A robot's wrist tilts on a thin crossed roller bearing. One ring has to clamp that bearing's outer race and carry the oil seal; please design it, for 1,000 wrists a year.

Zero is the housing's face, 100 mm across, and heights go outward from it. The bearing's outer race is 80 mm in diameter and stands 1.2 mm proud. The turning hub inside has a 58 mm seal track. Its flange, 103 mm across, begins at 7.7 mm and must not touch. The seal is 58 × 72 × 4 mm. The housing can take M3 threads on a 90 mm circle.

The bearing sees a tilting moment of about 26 N·m at rest and up to 50 N·m when braking. Oil is inside, welding dust outside.

Only 7.7 mm lie between housing and turning flange, so clamp and seal seat share one ring, 7 mm thick and 100 mm across. It is turned from 6061 tube: all its working faces are round and about one axis.

A recess 80.04 mm wide and 1 mm deep fits over the race. The race is 1.2 mm proud, so the ring stands 0.2 mm off the housing and the screws squeeze the bearing, not the casting. Left open, that gap would let out the oil that creeps round the race, so a bead of flange sealant fills it all round, inside the screws. On the other side a 72 mm seat, 4.5 mm deep, takes the seal. A lip with a 69 mm bore is left between the two, and the seal stops against it.

Twelve M3 screws stand on the 90 mm circle. At 50 N·m the most loaded one gains 4 × 50/(12 × 0.09) ≈ 185 N, little beside its preload. Their heads are sunk 3.2 mm, so nothing stands out toward the flange, which passes 0.5 mm away.

The model, in CadQuery:

```python
"""J5 seal ring, for the wrist's tilt axis. z runs toward the housing, whose face is at z = 60.2: a height in the brief is 60.2 - z."""

import cadquery as cq

M3_CLEARANCE, M3_COUNTERBORE = 3.4, 6.5  # ISO 4762 screws
EDGE = 0.3
SPIGOT_PLAY = 0.04  # how much wider the recess is than the race
PINCH = 0.2  # gap under the flange of a retainer, so that its screws squeeze the bearing ring

CROSSED_50_OUTSIDE = 80
SEAL_58_OUTSIDE, SEAL_58_WIDTH = 72, 4
BEAM_IN = 60 + PINCH
BEAM_END_D = 100
J5_BEARING = 59
SCREW_SEAT = 56.2

bottom = 53
top = BEAM_IN - PINCH
seal_end = bottom + SEAL_58_WIDTH + 0.5
outer_r = BEAM_END_D / 2
seal_r = SEAL_58_OUTSIDE / 2
lip_r = 69 / 2
recess_r = (CROSSED_50_OUTSIDE + SPIGOT_PLAY) / 2

profile = [
    (outer_r - EDGE, bottom),
    (outer_r, bottom + EDGE),
    (outer_r, top - EDGE),
    (outer_r - EDGE, top),
    (recess_r + EDGE, top),
    (recess_r, top - EDGE),
    (recess_r, J5_BEARING),
    (lip_r + EDGE, J5_BEARING),
    (lip_r, J5_BEARING - EDGE),
    (lip_r, seal_end + EDGE),
    (lip_r + EDGE, seal_end),
    (seal_r, seal_end),
    (seal_r, bottom + EDGE),
    (seal_r + EDGE, bottom),
]

result = (
    cq.Workplane("XZ")
    .polyline(profile)
    .close()
    .revolve(360, (0, 0, 0), (0, 1, 0))
    .faces("<Z")
    .workplane(origin=(0, 0, bottom))
    .polarArray(90 / 2, 15, 360, 12)
    .cboreHole(M3_CLEARANCE, M3_COUNTERBORE, SCREW_SEAT - bottom)
)
```
